- Weather cover over the tap handle on top of an outdoor transformer; 600 a year.
- One person removes and refits it by hand, without tools. It must not close fully while the handle's pin has missed its hole.
- Datum: the transformer cover's top face, z up on the handle's axis.
- It screws onto a fixed nut of bare aluminium with an M82 x 2 outside thread, which ends at z = 16. The nut's flange, 98 mm across, has its upper face at z = 4; the closed cap rests there.
- The handle sweeps a 38 mm radius. Its top is at z = 52 when set and at 55.5 when the pin stands on the plate beside a hole. It may point to any of five positions.
- In the middle, a 22 mm washer and a screw head reach z = 65.6.
- Rain, sun, air from -25 to 40 °C, for decades.

The cap has two jobs: to keep rain off the handle, and to show a half-set tap. It is round inside and out, so it is turned from aluminium bar. Bare aluminium weathers well, and there is no paint to wear off the thread. But the nut is bare aluminium too, and a dry thread between the two can gall and corrode until no hand can turn the cap. The thread must therefore be coated with water-resistant grease before the cap is first fitted, and again each time it is refitted.

The lower bore is 80 mm and clears the handle's 76 mm sweep in every position. At z = 52.5 it steps in to 66 mm. This shoulder passes 0.5 mm above a handle that is properly set, and overlaps its ends by 5 mm. If the pin has missed, the handle stands 3.5 mm higher and the shoulder lands on it. The cap then stops 3 mm, or one and a half turns, short of its seat.

The 66 mm bore runs on to z = 76 and clears the screw head by 10 mm. The roof is 3 mm thick.

When closed, the rim sits on the nut's flange with the thread covered. The 90 mm outside can be gripped by hand, and its top edge is rounded by 7 mm.

The part in CadQuery (millimetres):

```python
"""Tap cap. Its shoulder lands on a handle that has not dropped into a tap, so that it cannot be screwed home."""

import cadquery as cq

TAP_CAP_D = 90
TAP_CAP_TOP = 79
TAP_CAP_R = 7
TAP_CAP_THREAD, TAP_CAP_PITCH, TAP_CAP_RELIEF, TAP_CAP_T = 82, 2, 23, 3
TAP_CAP_BORE, TAP_CAP_PLAY = 66, 0.5  # of the shoulder over the handle
RING_NUT_FLANGE = 4
SPINDLE_TOP = 58
HANDLE_Z = 25
HANDLE_LIFT = 6
HANDLE_H = SPINDLE_TOP - HANDLE_LIFT - HANDLE_Z
EDGE = 0.5


r, core, bore, roof = TAP_CAP_D / 2, (TAP_CAP_THREAD - TAP_CAP_PITCH) / 2, TAP_CAP_BORE / 2, TAP_CAP_TOP - TAP_CAP_T
shoulder = HANDLE_Z + HANDLE_H + TAP_CAP_PLAY
thread = TAP_CAP_THREAD / 2
relief = TAP_CAP_RELIEF - 2.5 * TAP_CAP_PITCH  # DIN 76

result = (
    cq.Workplane("XZ")
    .moveTo(0, TAP_CAP_TOP)
    .lineTo(r - TAP_CAP_R, TAP_CAP_TOP)
    .tangentArcPoint((r, TAP_CAP_TOP - TAP_CAP_R), relative=False)
    .lineTo(r, RING_NUT_FLANGE + EDGE)
    .lineTo(r - EDGE, RING_NUT_FLANGE)
    # From the chamfered mouth to the relief at the floor
    .lineTo(thread + EDGE, RING_NUT_FLANGE)
    .lineTo(thread, RING_NUT_FLANGE + EDGE)
    .lineTo(thread, relief)
    .lineTo(thread + 0.25, relief)
    .lineTo(thread + 0.25, TAP_CAP_RELIEF)
    .lineTo(core, TAP_CAP_RELIEF)
    .lineTo(core, shoulder)
    .lineTo(bore + EDGE, shoulder)
    .lineTo(bore, shoulder + EDGE)
    .lineTo(bore, roof - 3)
    .tangentArcPoint((bore - 3, roof), relative=False)
    .lineTo(0, roof)
    .close()
    .revolve(360, (0, 0), (0, 1))
)
```
